Between two neighbouring wheel covers, the base of a ride-on chair needs an upright outer wall. Three are needed a year. Measure from the machine's vertical axis and from the floor.

- The two covers' outer faces are flat, 6 mm plywood, 509 mm from the axis and square to each other. Each is 252 mm wide.
- Each has two 2.2 mm pilot holes, 114 mm from its middle toward this wall, at heights of 26 and 176 mm.
- A 3 mm ABS plate closes the top, underside at 187 mm. Its front edge lies 517.8 mm from the axis and is 412.6 mm long; from its ends the edge turns back 45 degrees toward each cover. Four screws from above hold the plate to the frame.
- At least 10 mm of floor clearance.
- It takes scuffs from shoes and furniture; the frame behind carries any real load.
- It must come off for access to the wheels.

What the wall has to do is follow three flats and survive scuffs. One strip of 3 mm ABS does that without corner joints. It is cut flat on a router with its holes, then bent hot by 45 degrees at two lines, with a 4 mm inside radius. A laser would melt the edges, and ABS gives off hydrogen cyanide under it. ABS dents where acrylic would crack, and it bonds to the ABS top plate.

The strip is 172 mm high, from 15 mm above the floor to the plate's underside. Its legs lie on the plywood faces and lap 18 mm over each, which covers the pilot holes and leaves 4.2 mm of wall beyond the screw holes. The screw holes are 3.6 mm for 2.9 mm screws, so small errors in the bends don't matter. With four screws out, the wall is free of the covers; with the top plate's four out as well, wall and plate lift off as one.

CAD program (CadQuery, mm):

```python
"""Bumper wall. One strip with two hot bends; its ends lap over the covers' plywood faces."""

import math
import cadquery as cq

CLEAR = {2.9: 3.2, 3: 3.4, 3.5: 3.9, 4: 4.5, 5: 5.5, 6: 6.6, 8: 9, 10: 11}
COVER_TOP = 190
SKIN = 3
SKIRT_LOW = 15
COVER_UNDER = COVER_TOP - SKIN
COVER_OUT = 509
BUMPER_CORNER, BUMPER_LAP, BUMPER_BEND, BUMPER_SCREW_AT, BUMPER_SCREW_Z = 219, 108, 4, 114, (26, 176)
BOTH = (-1, 1)


def mirrored(half):
    return [*half, *[(x, -y) for x, y in reversed(half) if y]]


def slanted(r, s):
    """A point r out from the machine's axis, square to a cover's face, and s from that face's middle toward the wall; x runs out through the wall's middle."""
    return (r + s) / math.sqrt(2), (r - s) / math.sqrt(2)


BUMPER_OUT = COVER_OUT + SKIN
BUMPER_OUTER_CORNER = slanted(BUMPER_OUT, BUMPER_CORNER + SKIN * math.tan(math.radians(22.5)))

inner = mirrored([slanted(COVER_OUT, BUMPER_LAP), slanted(COVER_OUT, BUMPER_CORNER)])
outer = mirrored([slanted(BUMPER_OUT, BUMPER_LAP), BUMPER_OUTER_CORNER])
wall = (
    cq.Workplane("XY", origin=(0, 0, SKIRT_LOW))
    .polyline([*inner, *reversed(outer)])
    .close()
    .extrude(COVER_UNDER - SKIRT_LOW)
)
wall = wall.edges("|Z and >>X[-2]").fillet(BUMPER_BEND)
wall = wall.edges("|Z and >X").fillet(BUMPER_BEND + SKIN)

x, y = slanted(BUMPER_OUT, BUMPER_SCREW_AT)
for s in BOTH:
    face = cq.Plane(origin=(x, s * y, 0), xDir=(0, 0, 1), normal=(-1, -s, 0))
    wall = wall.cut(
        cq.Workplane(face)
        .pushPoints([(z, 0) for z in BUMPER_SCREW_Z])
        .circle((CLEAR[2.9] + 0.4) / 2)
        .extrude(SKIN)
    )

result = wall
```
